This plate closes the back of a robot's base and carries every cable and conduit that enters it. The origin is the plate's centre; seen from outside, x points left and y down.

- Base opening: 184 × 180, with eight M5 threads round it at x 0/±101 and y 0/±99
- A rubber gasket lies between plate and base and needs even pressure
- Power connector at (0, 62): cut-out 112 × 36, four M4 at 130 × 32
- Signal connector at (0, 4): cut-out 66 × 36, four M4 at 83 × 32
- Flanged fitting for a 40 mm moving conduit at (46, −54): bore 36, four M5 at 54 × 46
- Two M25 glands with lock nuts at (−62, −54) and (−16, −54)
- Connectors and fitting are screwed on from outside, with no nuts behind
- Plugs are pulled by hand and the conduits tug at every turn of the robot
- The leads behind the plate carry 220 V; the base is earthed
- Dusty hall; 300 a year

The plate must stay flat on a gasket and hold threads, so I take 5 mm mild steel. That gives an M5 screw six turns and an M4 seven, enough to do without nuts inside the box. 

The outline is 216 × 212, which laps the opening by 16 mm all round. The eight screws stand 7 mm from the edge and at most 101 mm apart, so the gasket is pressed between the corners too.

All openings are plain through-cuts, so one laser program makes the blank. Only the twelve threads for connectors and fitting are drilled and tapped, in a jig. The glands get 25.4 mm clearance holes because they have their own nuts. Powder coating keeps off rust. The twelve threads are plugged for it, as 0.08 mm of powder on their flanks would tighten them by 0.3 mm.

Coating and gasket alone would insulate the plate from the base, and a chafed lead could make it live. So a ring of 12 mm across, round the corner screw's hole at (101, 99) on the outside, is masked and stays free of powder. That screw gets a toothed washer, with the teeth inside so that they bite under its 8.5 mm head, and ties the plate to the base through its thread. It goes in without thread locker, and the base's designer is asked to keep paint out of that one hole. A smear of grease keeps rust off the bare ring.

The model, in FreeCAD:

```python
"""Connector plate."""

import FreeCAD as App
import Part
from FreeCAD import Vector

CLEAR = {3: 3.4, 4: 4.5, 5: 5.5, 6: 6.6, 8: 9, 10: 11, 12: 13.5, 16: 18}


def corners(along, across):
    return [(i * along / 2, j * across / 2) for i, j in ((1, 1), (-1, 1), (-1, -1), (1, -1))]


PLATE_SIZE = (216, 212)
PLATE_THICK = 5
PLATE_SCREW_SPAN = (202, 198)
PLATE_HOLES = [(i * PLATE_SCREW_SPAN[0] / 2, j * PLATE_SCREW_SPAN[1] / 2) for i in (-1, 0, 1) for j in (-1, 0, 1) if i or j]  # the last one's screw earths the plate: a ring of 12 round it stays free of powder outside
INLET_BORE = 36
INLET_HOLES = corners(54, 46)
THICK_PORT, THIN_PORTS = (46, -54), [(-62, -54), (-16, -54)]  # on the connector plate, y down: the moving conduits leave above the cabinet's cables
POWER_SOCKET = {"at": (0, 62), "cut": (112, 36), "screws": (130, 32)}  # size 24B
SIGNAL_SOCKET = {"at": (0, 4), "cut": (66, 36), "screws": (83, 32)}  # size 10B
SOCKETS = (POWER_SOCKET, SIGNAL_SOCKET)


def rounded_block(size, radius, at=(0, 0)):
    """A block as thick as the plate, centred on a point, with its upright edges rounded."""
    block = Part.makeBox(size[0], size[1], PLATE_THICK, Vector(at[0] - size[0] / 2, at[1] - size[1] / 2, 0))
    return block.makeFillet(radius, [e for e in block.Edges if e.BoundBox.ZLength > PLATE_THICK / 2])


def holes(diameter, places, at=(0, 0)):
    """Round cutters through the plate, at places counted from a point."""
    return [Part.makeCylinder(diameter / 2, PLATE_THICK, Vector(at[0] + x, at[1] + y, 0)) for x, y in places]


cuts = holes(CLEAR[5], PLATE_HOLES)
cuts += holes(INLET_BORE, [THICK_PORT])
cuts += holes(5, INLET_HOLES, THICK_PORT)
cuts += holes(25.4, THIN_PORTS)
for socket in SOCKETS:
    cuts.append(rounded_block(socket["cut"], 3, socket["at"]))
    cuts += holes(4, corners(*socket["screws"]), socket["at"])

plate = rounded_block(PLATE_SIZE, 8).cut(cuts)

result = plate
Part.show(result)
```
